Design the upper deck of a small quadcopter's body, which ties its posts together and holds three radio modules. With the origin at the body's centre and x forward, it is clamped between 10 mm seats on M3 studs at (±25.9, ±32.2) and screwed to 6 mm standoffs at (±59, ±12.5); a satellite receiver 18 mm square sits on top at x = -8 with its lead coming up from below behind it, a control receiver of 18 x 16 mm hangs at x = -71, and a radio of 22 x 18 mm hangs at x = 42 with a 6.35 mm threaded jack pointing up. The propellers turn at this height, sweeping 63.5 mm about (±72, ±106), catches of 30 N pass through the seats, and 20 plates a year are built.

Three radio modules work close to this deck, so it must not be metal or carbon. Phenolic laminate, 2 mm thick and routed, lets radio through and is stiff enough, because posts above and below each seat carry the catch straight through.

The deck is 162 x 34 mm, with ears out to y = ±38 for the four seats. The ear corners at (±32, ±38) lie 79 mm from the nearest rotor axis, which leaves 15 mm to the blade tips.

Three windows leave solid ground where modules sit: 26 mm of length under the satellite receiver, 30 mm at the radio and the whole tail for the control receiver. The satellite receiver's lead comes up through the rear window. The radio's jack passes a 6.5 mm hole, and the other eight holes are 3.2 mm. Between the ears the sides are cut back to y = ±20.

CAD program (OpenSCAD, mm):

```openscad
// Top plate.

$fn = 96;

eps = 0.01;

M3_CLEAR = 3.2;
PLATE_T = 2;
PLATE_BLEND = 3;
BODY_X = 81;  // half length
BODY_Y = 17;  // half width
// where the plates widen over the arm roots
WAIST_X = 36;
EAR_X = 32;
EAR_Y = 38;
STANDOFF_X = 59;
STANDOFF_Y = 12.5;
STACK = 30.5;  // the standard M3 square of flight boards
ARM_ANGLE = 58;
POST_S = 20;
RADIO_X = 42;
SMA_D = 6.35;
QUARTERS = [[1, 1], [1, -1], [-1, -1], [-1, 1]];

function four(p) = [for (q = QUARTERS) [q.x * p.x, q.y * p.y]];

// A place s along the front left arm.
function on_arm(s) = [STACK / 2 + s * cos(ARM_ANGLE), STACK / 2 + s * sin(ARM_ANGLE)];

INNER_POSTS = four(on_arm(POST_S));
STANDOFFS = four([STANDOFF_X, STANDOFF_Y]);

// A whole outline from the points of its front left quarter, given anticlockwise.
function mirrored(quarter) =
    let (half = concat(quarter, [for (i = [len(quarter) - 1 : -1 : 0]) [-quarter[i].x, quarter[i].y]]))
    concat(half, [for (p = half) -p]);

// Rounds the outer corners, then the inner ones.
module blend(r) {
    offset(r = -r) offset(delta = r)
        offset(r = r) offset(delta = -r)
            children();
}

module rounded_rectangle(length, width, radius) {
    offset(r = radius)
        square([length - 2 * radius, width - 2 * radius], center = true);
}

// A routed body plate; windows are [x, y, length, width, corner radius],
// holes are [diameter, places].
module plate(outline, windows, holes) {
    difference() {
        linear_extrude(height = PLATE_T)
            blend(PLATE_BLEND)
                polygon(outline);

        for (w = windows)
            translate([w[0], w[1], -eps])
                linear_extrude(height = PLATE_T + 2 * eps)
                    rounded_rectangle(w[2], w[3], w[4]);

        for (h = holes, p = h[1])
            translate([p.x, p.y, -eps])
                cylinder(d = h[0], h = PLATE_T + 2 * eps);
    }
}

outline = mirrored([[BODY_X, BODY_Y], [WAIST_X, BODY_Y], [EAR_X, EAR_Y], [21, EAR_Y], [12, 20]]);
windows = [[-36, 0, 32, 20, 3], [16, 0, 20, 20, 3], [66, 0, 20, 14, 3]];

plate(outline, windows, [
    [M3_CLEAR, concat(INNER_POSTS, STANDOFFS)],
    [SMA_D + 0.15, [[RADIO_X, 0]]]
]);
```
